The frame lines up motor, lead screw and piston in a pipette's handle and takes the push when a tip is jabbed on. Datum: centre of its lower end, z up, y rearward, mm.

- Piston cover: internal M10 × 0.75 thread, 4.5 long, seats on the lower end and pushes up with 50 N.
- Piston stem: up to Ø3.7, rises through the lower end. Its top moves between z 6.8 and 23.8.
- Slider on the lead screw: 7.6 × 8 × 4, above the stem. Must not turn; travels 17, with a stop at each end.
- Motor: Ø15, pilot Ø6 × 1.5, ear holes at x ±9.5 for 2 × 5 thread-forming screws, ears 0.8 thick. It arrives from the rear with screw and slider already fitted.
- Handle shells: Ø3.16 spigots at x ±8.8, z 14.5, and bosses that clamp 2 mm centred on y 0. Ribs at y ±5.6.
- Ejector rod: 6 wide, slides past with its back at y −7.8.

20,000 a year, indoors.

Alignment matters most here, so one moulding holds every seat. PA6 with 30% glass keeps it stiff and gives the motor's screws a firm thread.

Two walls form a window 21 high, which is the 4 mm slider plus 17 of travel, so its floor and ceiling are the end stops. The walls leave the slider 0.12 a side and keep the screw from turning. The window is open front and rear, and the motor's seat is a slot open to the rear, so the fitted motor slides straight in.

The nose carries the M10 × 0.75 thread over 5 mm. Its end face takes the 50 N, which passes through the walls into a 2 mm web. The web has a round hole for one spigot and an open slot for the other, so spacing errors don't bind.

A rib at the front comes within 0.1 of the ejector rod and backs it. The mould's halves form window and thread; slides form the bores.

CAD program (FreeCAD, mm):

```python
"""Frame."""

import math
import FreeCAD as App
import Part
from FreeCAD import Vector

SIDES = (-1, 1)
DRAFT = 0.7
PILOT_DEPTH, HARD_PILOT_D = 4.6, 1.7  # for 2 mm thread-forming screws in glass-filled PA
FRAME_SCREW_X, FRAME_SCREW_Z, SPIGOT_D = 8.8, 22, 3.2  # the shell's spigots; their z counts from the handle's foot, NOSE_Z below the datum
SLIDE_PLAY = 0.1
STROKE = 17
NOSE_Z = 7.5
NOSE_D = 10
NOSE_H = 5
SLIDER_W = 7.6
SLIDER_H = 4
FRAME_DEEP, FRAME_WALL, WEB_T = 5.5, 1.6, 2
FLOOR = NOSE_H + 1.8
CEILING = FLOOR + STROKE + SLIDER_H
MOTOR_SEAT = CEILING + 2.2
MOTOR_EAR_X = 9.5
MOTOR_PILOT_D = 6
ROD_W = 6
ROD_Y = -7.8


def closed(points):
    """A closed wire through the points."""
    return Part.makePolygon(points + points[:1])


def turned(*outline):
    """An outline of (radius, z), revolved about Z."""
    face = Part.Face(closed([Vector(r, 0, z) for r, z in outline]))
    return face.revolve(Vector(0, 0, 0), Vector(0, 0, 1), 360)


def standing(x, z, tip, root, wide, high, draft=DRAFT):
    """A drafted rib along Y; the sizes hold at its tip."""
    more = 2 * abs(root - tip) * math.tan(math.radians(draft))

    def section(y, w, h):
        return closed([Vector(x + i * w / 2, y, z + k * h / 2) for i, k in ((-1, -1), (1, -1), (1, 1), (-1, 1))])

    return Part.makeLoft([section(root, wide + more, high + more), section(tip, wide, high)], True, True)


def frame_bores():
    """The piston stem's guide; the motor's open seat and its two pilot holes."""
    r = (MOTOR_PILOT_D + 0.1) / 2
    deep = MOTOR_SEAT - CEILING
    seat = Part.makeCylinder(r, deep, Vector(0, 0, CEILING))
    seat = seat.fuse(Part.makeBox(2 * r, 8, deep, Vector(-r, 0, CEILING))).removeSplitter()
    depth = PILOT_DEPTH + 0.2
    pilots = [Part.makeCylinder(HARD_PILOT_D / 2, depth, Vector(s * MOTOR_EAR_X, 0, MOTOR_SEAT - depth)) for s in SIDES]
    guide = turned((0, 0), (3.1, 0), (3, NOSE_H - 1), (2, NOSE_H), (2, FLOOR + 0.2), (0, FLOOR + 0.2))
    return [guide, seat] + pilots


inside, ear = SLIDER_W / 2 + 0.12, MOTOR_EAR_X + 2
wall = inside + FRAME_WALL


def frame_section(y):
    """The frame's outline at y, drawn in by the draft."""
    d = abs(y) * math.tan(math.radians(DRAFT))
    half = [
        (wall - d, NOSE_H + d),
        (wall - d, CEILING + d),
        (ear - 4 + d, CEILING + d),
        (ear - 4 + d, MOTOR_SEAT - 5.5 + d),
        (ear + 1 - d, MOTOR_SEAT - 5.5 + d),
        (ear + 1 - d, MOTOR_SEAT + 1 - d),
    ]
    return closed([Vector(x, y, z) for x, z in half] + [Vector(-x, y, z) for x, z in reversed(half)])


frame = Part.makeLoft([frame_section(y) for y in (-FRAME_DEEP, 0, FRAME_DEEP)], True, True)
plan = [
    (ear, -1.5), (ear, 1.5), (wall, FRAME_DEEP + 1), (-wall, FRAME_DEEP + 1),
    (-ear, 1.5), (-ear, -1.5), (-wall, -FRAME_DEEP - 1), (wall, -FRAME_DEEP - 1),
]
frame = frame.common(Part.Face(closed([Vector(x, y, 0) for x, y in plan])).extrude(Vector(0, 0, MOTOR_SEAT)))

# the web that the shells clamp
outline = [
    (wall, NOSE_H + 0.5), (ear - 1, NOSE_H + 4), (ear - 0.3, FRAME_SCREW_Z - NOSE_Z),
    (ear - 0.3, CEILING + 1), (wall - 1, CEILING + 1), (wall - 1, NOSE_H + 0.5),
]
right = Part.Face(closed([Vector(x, -WEB_T / 2, z) for x, z in outline])).extrude(Vector(0, WEB_T, 0))
left = right.mirror(Vector(0, 0, 0), Vector(1, 0, 0))
# a hole and an open slot for the shell's spigots
spigot_z = FRAME_SCREW_Z - NOSE_Z
spigot_r = SPIGOT_D / 2 + 0.03
slot_x = -FRAME_SCREW_X - 1.8 + 2
right = right.cut(Part.makeCylinder(spigot_r, WEB_T + 2, Vector(FRAME_SCREW_X, -WEB_T / 2 - 1, spigot_z), Vector(0, 1, 0)))
slot = Part.makeCylinder(spigot_r, WEB_T + 2, Vector(slot_x, -WEB_T / 2 - 1, spigot_z), Vector(0, 1, 0))
slot = slot.fuse(Part.makeBox(4, WEB_T + 2, 2 * spigot_r, Vector(slot_x - 4, -WEB_T / 2 - 1, spigot_z - spigot_r)))
left = left.cut(slot.removeSplitter())

rib = standing(0, (CEILING + MOTOR_SEAT) / 2, ROD_Y + SLIDE_PLAY, 0.1 - FRAME_DEEP, ROD_W, 1.6)  # backs the ejector rod
nose = turned((0, 0), (NOSE_D / 2 - 0.5, 0), (NOSE_D / 2, 0.5), (NOSE_D / 2, NOSE_H + 0.5), (0, NOSE_H + 0.5))  # M10 x 0.75
for solid in (right, left, rib, nose):
    frame = frame.fuse(solid)

for s in SIDES:  # the slider's guide and stops
    frame = frame.cut(standing(0, (FLOOR + CEILING) / 2, 0, s * (FRAME_DEEP + 1), 2 * inside, CEILING - FLOOR))
for bore in frame_bores():
    frame = frame.cut(bore)

result = frame.removeSplitter()
Part.show(result)
```
